Design the strut that stops a robot's nose plate from folding back when its bumper meets a wall. The plate's rear face is the datum, and the front suspension bulkhead's face is 72.2 mm behind it; both are 4.76 mm steel and parallel. The strut's axis lies 75 mm below that of the frame's main rail, and the bumper pushes the plate 97 mm lower still. With the drive at its peak, each strut sees about 820 N of compression. A cable window in the nose plate begins 27 mm inboard of the axis. Both ends will be closed off by the plates, the finished frame is coated, and it works in rain. Two go into each robot, 400 a year.

Compression between two parallel plates calls for a short tube with square ends. I saw 25.4 mm square steel tube with a 2 mm wall to 72.2 mm. Its section is 25.4² − 21.4² = 187 mm², so 820 N gives only 4.4 MPa. Strength does not set the size. The square section gives four straight edges to weld at each end, and its half-width of 12.7 mm stays well clear of the cable window.

The two plates would seal the tube, and trapped air would blow through the last weld and expand again in the coating oven. A 4 mm hole, drilled vertically through both walls 35 mm from the nose, lets it out and drains any water. Steel welds directly to the plates, and the brace is powder-coated with the frame.

The model, in build123d:

```python
"""Nose brace. z runs back from the nose plate's rear face at z = 0; y is vertical in the robot."""

from math import cos, radians, tan
from build123d import *

SHEET = 1.9
PLATE = 4.76
PLATE_THICK = 7.94
TUBE, TUBE_SMALL, TUBE_POST, TUBE_WALL = 31.75, 25.4, 15.875, 2
SIDES = (1, -1)
AXLE_Y = 330
MAST_Y = -148
WALL = 3.4
FLANK_X, FENDER_X = 263, 288
CLEAT_HOLE = 28
CLEATS = [(FENDER_X, -290), (FLANK_X, -80), (FENDER_X, 298), (FENDER_X, 415)]
FRAME_TOP = 316
RAIL_X = 62
NOSE_PLATE_Y = -450
TAIL_PLATE_Y = 442
RAIL_UNDER = FRAME_TOP - TUBE
DECK_TOP = FRAME_TOP + SHEET
BAY_FRONT = -175
BAY_BACK = 145
OUTRIGGER_Y = 200
OUTRIGGER_L = 180
BAY_L = BAY_BACK - BAY_FRONT
GUARD_Z = 141
GUARD_LEAN = 30
GUARD_Y = OUTRIGGER_Y - (RAIL_UNDER - GUARD_Z) * tan(radians(GUARD_LEAN))
GUARD_LEG_L, GUARD_POST_L = (RAIL_UNDER - GUARD_Z) / cos(radians(GUARD_LEAN)), RAIL_UNDER - GUARD_Z - TUBE_SMALL / 2
GUARD_HOLE = 10
GUARD_HOLE_Y = 35
TAIL_CLEAT = (CLEATS[-1][0] - WALL - CLEAT_HOLE, CLEATS[-1][1])  # its screw passes through the tail outrigger
DECK_RAIL_Y, DECK_BOLT_X, VENT = (-415, 420), 175, 4
BELLY_BOLTS = (-125, 0, 125)
FORK = 40
PIN_L = 2 * (FORK + 2)
SHIM_T = 1
TOWER_Z = 579
TOWER_BOLT_Y = 85
TOWER_LEG_L = TOWER_Z - PLATE_THICK - DECK_TOP - PLATE
STALK_L = 305


def holes(d, spots, plane=Plane.XY, reach=600):
    """Through holes, square to the plane."""
    add([Solid.make_cylinder(d / 2, 2 * reach, Plane(plane.from_local_coords((*p, -reach)), z_dir=plane.z_dir)) for p in spots], mode=Mode.SUBTRACT)


def square_tube(size, length, cross_holes=(), first=0.0, last=0.0):
    """A sawn length along z with mitred ends; cross_holes: (diameter, z) along y."""
    with BuildPart() as tube:
        with BuildSketch(Plane.XY.offset(-size)):
            RectangleRounded(size, size, TUBE_WALL)
            Rectangle(size - 2 * TUBE_WALL, size - 2 * TUBE_WALL, mode=Mode.SUBTRACT)
        extrude(amount=length + 2 * size)
        split(bisect_by=Plane.XY.rotated((0, -first, 0)))
        split(bisect_by=Plane.XY.offset(length).rotated((0, -last, 0)), keep=Keep.BOTTOM)
        for d, z in cross_holes:
            holes(d, [(0, z)], Plane.XZ)
    return tube.part


BULKHEAD_Y = (-AXLE_Y - PIN_L / 2 - SHIM_T - PLATE, -AXLE_Y + PIN_L / 2 + PLATE)  # outer faces
SLEEVE_HOLE = {6: 16, 8: 19.05}  # drawn bar is under size, and a drilled hole over
TUBES = {  # size, length, cross holes, mitres
    "Top rail": (TUBE, TAIL_PLATE_Y - NOSE_PLATE_Y, [(SLEEVE_HOLE[6], y - NOSE_PLATE_Y) for y in DECK_RAIL_Y] + [(SLEEVE_HOLE[8], MAST_Y + s * TOWER_BOLT_Y - NOSE_PLATE_Y) for s in SIDES]),
    "Keel rail": (TUBE_SMALL, BAY_L, [(SLEEVE_HOLE[6], BAY_L / 2 + y) for y in BELLY_BOLTS]),
    "Outrigger": (TUBE, OUTRIGGER_L, [(SLEEVE_HOLE[6], DECK_BOLT_X - RAIL_X - TUBE / 2)]),
    "Tail outrigger": (TUBE, OUTRIGGER_L + 15, [(SLEEVE_HOLE[6], TAIL_CLEAT[0] - RAIL_X - TUBE / 2)]),
    "Nose brace": (TUBE_SMALL, BULKHEAD_Y[0] - NOSE_PLATE_Y, [(VENT, 35)]),
    "Bay brace": (TUBE_SMALL, BAY_FRONT - PLATE - BULKHEAD_Y[1], [(VENT, 50)]),
    "Guard rail": (TUBE_SMALL, 2 * GUARD_Y, [(GUARD_HOLE, GUARD_Y + s * GUARD_HOLE_Y) for s in SIDES], 45 - GUARD_LEAN / 2, GUARD_LEAN / 2 - 45),
    "Guard leg": (TUBE_SMALL, GUARD_LEG_L, [(VENT, GUARD_LEG_L - 25)], 45 - GUARD_LEAN / 2, -GUARD_LEAN),
    "Guard post": (TUBE_POST, GUARD_POST_L, [(VENT, 30)]),
    "Tower leg": (TUBE_SMALL, TOWER_LEG_L, [(VENT, 30)]),
    "Cable stalk": (TUBE_POST, STALK_L, [(VENT, 15)])}

result = square_tube(*TUBES['Nose brace'])
```
